A mobile robot has a driven wheel at each end of an open steel trough under its base plate. This cover closes the trough's end outside the wheel, against feet and dirt. One design has to serve both sides.

Datum: the floor under the middle of the wheel axis; x outwards, y along the robot, z up.

- Trough: ends at x = 161, outer walls at y = ±88, from z = 31 up to the base plate. It is welded, so its walls may stand slightly off.
- Base plate: underside at z = 96, M4 threads at (150, ±101).
- Tyre: outer face at x = 154.5, moving up and down by up to 15 mm.
- The robot's flank is at x = 180; casters sweep from y = ±140 outwards.
- Knocks only, no steady load. Indoors, wet floors now and then.
- 600 a year.

Nothing presses on this cover, so the main risk is that it won't go on over a welded trough. I make it a channel of 2 mm DC01, laser cut, bent and then painted all over against rust from wet floors, that touches only the base plate.

Its web stands at x = 163 to 165, 2 mm off the trough's end and 8.5 mm off the tyre. The legs overlap the trough by 20 mm, with 1 mm clear on each side. Two ears, bent outwards at the top, lie against the base plate, each with a 5.5 mm hole for its M4 screw. That play takes up the error of the bends.

The web stops 6 mm short of the base plate, which keeps it clear of the ears' bends. The shape is symmetrical fore and aft, so the same piece turned round fits the other side.

The part in CadQuery (millimetres):

```python
"""Wheel plate. Closes the drive box outside the wheel; its ears are screwed up to the base plate, and the play in their holes takes up the error of its bends.
The origin lies in the web's outer face, in the middle of its lower edge: at (165, 0, 31) from the brief's datum."""

import cadquery as cq

SKIRT_Z = 96
BRACKET_T = 2
BOX_Z, BOX_X, BOX_Y = 31, 165, 88
PLATE_LEG, PLATE_PLAY, PLATE_EAR, EAR_SCREW = 24, 1, 18, (150, 101)  # the wheel plates stand clear of the box, and hang by two ears
EAR_SCREWS = [(s * EAR_SCREW[0], t * EAR_SCREW[1]) for s in (-1, 1) for t in (-1, 1)]
CLEAR = {3: 3.4, 4: 4.5, 5: 5.5, 6: 6.6}


t, high = BRACKET_T, SKIRT_Z - BOX_Z
half = BOX_Y + PLATE_PLAY + t

# web and legs: every bend has the inside radius t
inside = (
    cq.Workplane("XY")
    .box(PLATE_LEG - t, 2 * (half - t), high - 3 * t, centered=(False, True, False))
    .translate((-PLATE_LEG, 0, 0))
    .edges("|Z and >X")
    .fillet(t)
)
channel = (
    cq.Workplane("XY")
    .box(PLATE_LEG, 2 * half, high - 3 * t, centered=(False, True, False))
    .translate((-PLATE_LEG, 0, 0))
    .edges("|Z and >X")
    .fillet(2 * t)
    .cut(inside)
)

ear = (
    cq.Workplane("YZ", origin=(-PLATE_LEG, 0, 0))
    .moveTo(half + PLATE_EAR, high)
    .lineTo(half + t, high)
    .tangentArcPoint((half - t, high - 2 * t), relative=False)
    .lineTo(half - t, 0)
    .lineTo(half, 0)
    .lineTo(half, high - 2 * t)
    .tangentArcPoint((half + t, high - t), relative=False)
    .lineTo(half + PLATE_EAR, high - t)
    .close()
    .extrude(PLATE_LEG - 3 * t)
)

screws = (
    cq.Workplane("XY")
    .pushPoints([(x - BOX_X, y) for x, y in EAR_SCREWS if x > 0])
    .circle(CLEAR[5] / 2)
    .extrude(high + t)
)

result = channel.union(ear).union(ear.mirror("XZ")).cut(screws)
```
